Under each corner of a steel desktop rack sits a foot that carries up to 120 N, must not slide on or mark a lacquered desk, and is pushed by hand from below into a 7 mm hole in 1.5 mm sheet, 11 mm from the base's outer face. Powder coat, 0.07 mm on each face, narrows the hole to 6.86 mm and thickens the sheet to 1.64 mm. A separate pin then locks it from below: its head is 5.5 mm across and 1 mm thick, its shank 3.4 mm, and its 4 mm bulb starts 2.1 mm above the sheet's underside when the head seats 3.5 mm below that underside. While the foot is being fitted, only the pin's 1.8 mm tip stands in the upper part. Rooms are dry, at 5 to 40 °C, and 12,000 feet are needed a year.

Grip and a soft tread call for rubber: EPDM of 70 Shore A, compression moulded. The pad is 16 mm across at the sheet, 15 mm at the tread and 5 mm high, which stays inside the base's outer face. The flat of the tread is about 118 mm², so 120 N presses with 1 MPa.

The stem is 6.8 mm for the 7 mm hole, with a 7.8 mm barb just above the sheet. It is hollow, so the barb can fold inward, around the pin's thin tip in the hole and freely when it leaves the mould. The barb's lower ramp draws the pad up against the sheet.

The bore is 3.4 mm through the pad and widens to 3.8 mm in the stem. The 4 mm bulb latches there and spreads the barb. A recess 1.5 mm deep takes the pin's head and leaves it 0.5 mm above the tread. That is little under full load, and a test must show whether the head touches the desk.

The model, in CadQuery:

```python
"""Foot. Origin: on the axis, at the shoulder that meets the sheet's underside. The hollow stem's barb folds inward until the pin's bulb fills it."""

import cadquery as cq

T = 1.5  # the sheet's thickness, uncoated
FOOT_D, TREAD_D, FOOT_H = 16, 15, 5
EDGE_R = 0.8
STEM_D, STEM_H, STEM_TIP_D = 6.8, 3.4, 6.6
BARB_D, BARB_RAMP, BARB_LAND = 7.8, 0.3, 0.3  # its ramp draws the pad up to the coated sheet
RECESS_D, RECESS_H = 5.8, 1.5
PIN_D = 3.4
BULB_D = 4
BULB_RAMP = 0.6
SOCKET_D = BULB_D - 0.2  # the bulb spreads the barb

foot = (
    cq.Workplane("XZ")
    .polyline([
        (RECESS_D / 2, -FOOT_H), (TREAD_D / 2, -FOOT_H), (FOOT_D / 2, 0), (STEM_D / 2, 0),
        (STEM_D / 2, T), (BARB_D / 2, T + BARB_RAMP), (BARB_D / 2, T + BARB_RAMP + BARB_LAND),
        (STEM_TIP_D / 2, STEM_H), (SOCKET_D / 2, STEM_H), (SOCKET_D / 2, T + BULB_RAMP), (PIN_D / 2, T),
        (PIN_D / 2, RECESS_H - FOOT_H), (RECESS_D / 2, RECESS_H - FOOT_H),
    ])
    .close()
    .revolve(360, (0, 0, 0), (0, 1, 0))
    .faces("<Z")
    .edges(cq.selectors.RadiusNthSelector(-1))
    .fillet(EDGE_R)
)

result = foot
```
